Design the upper housing of a small servo, which also carries it in its bracket. Heights are from the servo's base and x from its middle. It meets a 40.1 x 20.1 mm case at 24.0, whose deck rises 0.7 mm inside it, and four 2 mm screws come up at ±17.8, ±7.8 to height 31.8. The bracket has a 41 x 20.5 mm opening, carries the ears at 27.5 on M4 screws spaced 49.5 x 10, and leaves 56 mm for their length. At x = -10 a 6 mm shaft comes out through a 10 x 2.5 mm bearing at 36.2, which brings 210 N sideways; a horn turns above 40.6, pulled with 96 N at 42.6. Two gear pins end in 4 x 2 mm bushes at x = 0.8 and 9.8, from 35.85 up. The gears inside reach 17 mm across and 35.6 high. A label, 8.5 x 13.2, goes on top. Yearly need: 20,000.

One moulding in PA6-GF30 can hold bearing, bushes and ears in fixed relation, and at 20,000 a year it pays for its mould. Walls are 1.2 mm, and the hollow opens downward with 0.6° of draft.

The bushes reach 37.85, so a raised crown at 38.8 runs from the shaft to x = 13.1 and ramps down beyond it. The bearing is pressed into a 9.96 mm seat under a round boss; its shoulder touches only the outer ring. The shaft's hole is 6.3 mm.

The ears are 2.6 mm thick and 54.6 over the tips. A closed M4 hole would have at most 1 mm of plastic outside it within 56 mm, so the 4.5 mm holes open to the tips through 2.6 mm slots. The horn's pull puts 96 x 15.1 / 10 / 2 = 72 N on a screw, 4.7 mm from the wall: about 30 MPa.

The case screws form their own threads over about 6 mm, behind their points, in 1.75 mm pilots. The label lies in a recess 0.15 deep.

CAD program (build123d, mm):

```python
"""Top cover. The origin is in the underside of its ears, 27.5 above the servo's base."""

import math
from collections import namedtuple
from build123d import *

LENGTH, WIDTH, HEIGHT = 40.1, 20.1, 38.8
CORNER_R = 1.2
EDGE_R = 0.3
WALL = 1.2
DRAFT = 0.6
INSIDE_R = 0.4
UPPER_SEAM = 24.0
LIP_PLAY = 0.1
LEAD_IN = 0.3
SCREW_X, SCREW_Y = 17.8, 7.8
SCREW_PILOT = 1.75
PILOT_TOP = 33.5
COLUMN_R = 2.1
FLANGE_Z, FLANGE_T, FLANGE_SPAN, FLANGE_TIP_W, FLANGE_ROOT_R = 27.5, 2.6, 54.6, 18.4, 0.5
MOUNT_PITCH_X, MOUNT_PITCH_Y, MOUNT_D, MOUNT_SLOT = 49.5, 10.0, 4.5, 2.6
OUTPUT_X = -10.0
SHOULDER_END_Z, SHOULDER_TOP_Z = 34.8, 37.4
CROWN_R, CROWN_SPLAY, CROWN_LEAN = 8.5, 2, 20
RAMP_X, RAMP_ANGLE = 13.1, 33
BOSS_D, BOSS_TOP_D, BOSS_TOP_Z, SHAFT_HOLE = 13.4, 12.0, 39.9, 6.3
LABEL_X = 7.4
LABEL_L = 8.5
LABEL_W = 13.2
LABEL_R = 0.8
LABEL_MARGIN = 0.15
LEDGE_Z, CEILING_Z = 33.4, HEIGHT - WALL
Gear = namedtuple("Gear", "module teeth shift backlash")
PINION_2, WHEEL_3 = Gear(0.4, 10, 0.4, 0.015), Gear(0.4, 35, -0.4, 0.065)
PINION_3, OUTPUT_WHEEL = Gear(0.4, 13, 0.25, 0.04), Gear(0.4, 41, -0.25, 0.04)


def centres(a, b):
    return a.module * (a.teeth + b.teeth) / 2


CENTRE_PIN_X = OUTPUT_X + centres(OUTPUT_WHEEL, PINION_3)
SECOND_PIN_X = CENTRE_PIN_X + centres(WHEEL_3, PINION_2)
GEAR_GAP, GEAR_FLOAT, GEAR_CLEAR = 0.6, 0.25, 0.25
GEAR_1_Z, WHEEL_1_T, WHEEL_2_T, WHEEL_3_T, OUTPUT_WHEEL_T = 25.1, 1.0, 1.5, 2.2, 4.0
WHEEL_2_Z = GEAR_1_Z + WHEEL_1_T + GEAR_GAP
OUTPUT_Z = PINION_3_Z = WHEEL_2_Z + WHEEL_2_T + GEAR_GAP
WHEEL_3_Z = OUTPUT_Z + OUTPUT_WHEEL_T + GEAR_GAP
STACK_TOP_Z = WHEEL_3_Z + WHEEL_3_T
BUSH_D, BUSH_L, UPPER_BUSH_Z, BUSH_BOSS_D = 4.0, 2.0, STACK_TOP_Z + GEAR_FLOAT, 6.2
PLASTIC_GRIP = 0.04
Bearing = namedtuple("Bearing", "bore outside width inner_ring_d outer_ring_bore z")
UPPER_BEARING = Bearing(6.0, 10.0, 2.5, 7.2, 8.8, 36.2)  # MR106
RING_RELIEF = 0.3
BEARING_BOSS_Z = UPPER_BUSH_Z + GEAR_CLEAR
CORNERS = [(sx * SCREW_X, sy * SCREW_Y) for sx in (-1, 1) for sy in (-1, 1)]
ON_BASE = (Align.CENTER, Align.CENTER, Align.MIN)


def tan(degrees):
    return math.tan(math.radians(degrees))


def polar(radius, degrees):
    return radius * math.cos(math.radians(degrees)), radius * math.sin(math.radians(degrees))


def levels(origin_z):
    """Sketch planes by height above the base, for a piece whose origin is at origin_z."""
    return lambda z: Plane.XY.offset(z - origin_z)


def turned(profile):
    """A solid of revolution about z from (radius, z) corners."""
    with BuildPart(mode=Mode.PRIVATE) as solid:
        with BuildSketch(Plane.XZ):
            Polygon(*profile, align=None)
        revolve(axis=Axis.Z)
    return solid.part


def drafted(outline, plane, height, angle=DRAFT):
    """An outline on a plane, drawn up (or down, with a negative height) and narrowing on its way."""
    with BuildPart(mode=Mode.PRIVATE) as solid:
        with BuildSketch(plane):
            add(outline)
        extrude(amount=height)
        draft(solid.faces().filter_by(lambda f: abs(f.normal_at().Z) < 0.5), plane, math.copysign(angle, height))
    return solid.part


def case_outline(inset=0.0):
    with BuildSketch(mode=Mode.PRIVATE) as outline:
        RectangleRounded(LENGTH - 2 * inset, WIDTH - 2 * inset, max(CORNER_R - inset, EDGE_R))
    return outline.sketch


def room_outline(inset, column_r):
    """The inside of the case between its four screw columns."""
    with BuildSketch(mode=Mode.PRIVATE) as outline:
        Rectangle(LENGTH - 2 * inset, WIDTH - 2 * inset)
        for x, y in CORNERS:
            with Locations((x + math.copysign(column_r, x), y + math.copysign(column_r, y))):
                RectangleRounded(4 * column_r, 4 * column_r, column_r, mode=Mode.SUBTRACT)
        fillet(outline.vertices().filter_by(lambda v: abs(v.X) > SCREW_X + LIP_PLAY or abs(v.Y) > SCREW_Y + LIP_PLAY), INSIDE_R)
    return outline.sketch


def crown(inset=0.0):
    """The raised part of the top cover; with an inset, the room under it."""
    at, top_z = levels(FLANGE_Z), HEIGHT - inset
    foot_r = CROWN_R + (HEIGHT - LEDGE_Z) * tan(CROWN_LEAN) - inset / math.cos(math.radians(CROWN_LEAN))
    x, y = polar(foot_r, 90 - CROWN_SPLAY)
    run = LENGTH - OUTPUT_X - x
    ramp_x = RAMP_X - inset * tan(RAMP_ANGLE / 2)
    with BuildPart(mode=Mode.PRIVATE) as solid:
        with BuildSketch(at(LEDGE_Z)):
            with BuildLine():
                ThreePointArc((OUTPUT_X + x, y), (OUTPUT_X - foot_r, 0), (OUTPUT_X + x, -y))
                Polyline((OUTPUT_X + x, y), (LENGTH, y - run * tan(CROWN_SPLAY)), (LENGTH, run * tan(CROWN_SPLAY) - y), (OUTPUT_X + x, -y))
            make_face()
        extrude(amount=top_z - LEDGE_Z, taper=CROWN_LEAN)
        split(bisect_by=Plane((ramp_x, 0, top_z - FLANGE_Z), z_dir=(tan(RAMP_ANGLE), 0, 1)), keep=Keep.BOTTOM)
        if not inset:
            fillet(solid.edges().filter_by(lambda e: e.center().Z > LEDGE_Z - FLANGE_Z + EDGE_R), EDGE_R)
    return solid.part


def gear_room():
    """The hollow of the top cover, before its bosses."""
    at = levels(FLANGE_Z)
    with BuildPart(mode=Mode.PRIVATE) as room:
        with BuildSketch(at(UPPER_SEAM)):
            Rectangle(LENGTH, WIDTH)
        extrude(amount=LEDGE_Z - UPPER_SEAM)
        add(crown(WALL))
        add(drafted(room_outline(WALL, COLUMN_R), at(UPPER_SEAM), HEIGHT - UPPER_SEAM), mode=Mode.INTERSECT)
    return room.part


def seat(diameter, depth, lean=0):
    """A blind hole with a lead-in, from z = 0 upward."""
    r = diameter / 2
    return turned([(0, 0), (r + LEAD_IN * tan(30), 0), (r, LEAD_IN), (r - (depth - LEAD_IN) * tan(lean), depth), (0, depth)])


def upper_bearing_seat():
    """The seat with its shoulder for the outer ring, and the shaft's hole; heights above the base."""
    r, relief_r, top = (UPPER_BEARING.outside - PLASTIC_GRIP) / 2, UPPER_BEARING.outer_ring_bore / 2, UPPER_BEARING.z + UPPER_BEARING.width
    return turned([(0, BEARING_BOSS_Z), (r + LEAD_IN * tan(30), BEARING_BOSS_Z), (r, BEARING_BOSS_Z + LEAD_IN), (r, top),
                   (relief_r, top), (relief_r, top + RING_RELIEF), (SHAFT_HOLE / 2, top + RING_RELIEF),
                   (SHAFT_HOLE / 2, BOSS_TOP_Z), (0, BOSS_TOP_Z)])


at = levels(FLANGE_Z)
end_z, top_z = SHOULDER_END_Z - FLANGE_Z, SHOULDER_TOP_Z - FLANGE_Z
pins = [(CENTRE_PIN_X, 0), (SECOND_PIN_X, 0)]
with BuildPart() as cover:
    # Walls and arched shoulders
    with BuildSketch(Plane.XZ):
        with BuildLine():
            TangentArc((OUTPUT_X, top_z), (-LENGTH / 2, end_z), tangent=(-1, 0))
            TangentArc((OUTPUT_X, top_z), (LENGTH / 2, end_z), tangent=(1, 0))
            Polyline((-LENGTH / 2, end_z), (-LENGTH / 2, 0), (LENGTH / 2, 0), (LENGTH / 2, end_z))
        make_face()
    extrude(amount=WIDTH, both=True)
    add(drafted(case_outline(), at(FLANGE_Z), HEIGHT - FLANGE_Z), mode=Mode.INTERSECT)
    fillet(cover.edges().filter_by(lambda e: e.bounding_box().min.Z > FLANGE_T), EDGE_R)
    add(crown() & drafted(case_outline(EDGE_R / 3), at(FLANGE_Z), HEIGHT - FLANGE_Z + WALL))
    add(drafted(case_outline(), at(FLANGE_Z), UPPER_SEAM - FLANGE_Z))

    # Flanges with their slotted holes
    with BuildPart() as flanges:
        with BuildSketch() as plan:
            side = [(-FLANGE_SPAN / 2, FLANGE_TIP_W / 2), (-LENGTH / 2, WIDTH / 2), (LENGTH / 2, WIDTH / 2), (FLANGE_SPAN / 2, FLANGE_TIP_W / 2)]
            Polygon(*[(x, -y) for x, y in side], *reversed(side), align=None)
            fillet(plan.vertices().filter_by(lambda v: abs(v.X) > LENGTH / 2 + CORNER_R), CORNER_R)
        extrude(amount=FLANGE_T, taper=DRAFT)
        fillet(flanges.edges().group_by(Axis.Z)[-1], EDGE_R)
    with BuildSketch():
        with GridLocations(MOUNT_PITCH_X, MOUNT_PITCH_Y, 2, 2):
            Circle(MOUNT_D / 2)
        with GridLocations(FLANGE_SPAN, MOUNT_PITCH_Y, 2, 2):
            Rectangle(MOUNT_D, MOUNT_SLOT)
    extrude(amount=FLANGE_T, mode=Mode.SUBTRACT)
    wall_x = LENGTH / 2 - (FLANGE_T + FLANGE_ROOT_R) * tan(DRAFT)
    with BuildSketch(Plane.XZ):
        with Locations((0, FLANGE_T)):
            Rectangle(2 * (wall_x + FLANGE_ROOT_R), FLANGE_ROOT_R, align=(Align.CENTER, Align.MIN))
        with Locations(*[(s * (wall_x + FLANGE_ROOT_R), FLANGE_T + FLANGE_ROOT_R) for s in (-1, 1)]):
            Circle(FLANGE_ROOT_R, mode=Mode.SUBTRACT)
    extrude(amount=WIDTH / 2 - CORNER_R, both=True)

    # Output boss and label recess
    with Locations((OUTPUT_X, 0, HEIGHT - FLANGE_Z)):
        Cone(BOSS_D / 2, BOSS_TOP_D / 2, BOSS_TOP_Z - HEIGHT, align=ON_BASE)
    fillet(cover.edges().sort_by(Axis.Z)[-1], EDGE_R)
    with BuildSketch(at(HEIGHT)):
        with Locations((LABEL_X, 0)):
            RectangleRounded(LABEL_L + 2 * LABEL_MARGIN, LABEL_W + 2 * LABEL_MARGIN, LABEL_R + LABEL_MARGIN)
    extrude(amount=-LABEL_MARGIN, mode=Mode.SUBTRACT)

    # Gear room, bearing seat, bush seats and screw holes
    add(gear_room(), mode=Mode.SUBTRACT)
    with Locations((OUTPUT_X, 0, BEARING_BOSS_Z - FLANGE_Z)):
        Cylinder(UPPER_BEARING.outside / 2 + WALL, CEILING_Z - BEARING_BOSS_Z, align=ON_BASE)
    with Locations(at(UPPER_BUSH_Z + LEAD_IN / 2)), Locations(*pins):
        Cylinder(BUSH_BOSS_D / 2, CEILING_Z - UPPER_BUSH_Z, align=ON_BASE)
    with Locations((OUTPUT_X, 0, -FLANGE_Z)):
        add(upper_bearing_seat(), mode=Mode.SUBTRACT)
    with Locations(at(UPPER_BUSH_Z + LEAD_IN / 2)), Locations(*pins):
        add(seat(BUSH_D - PLASTIC_GRIP, BUSH_L - LEAD_IN / 2), mode=Mode.SUBTRACT)
    with Locations(at(UPPER_SEAM)), Locations(*CORNERS):
        add(seat(SCREW_PILOT, PILOT_TOP - UPPER_SEAM, DRAFT), mode=Mode.SUBTRACT)

result = cover.part
```
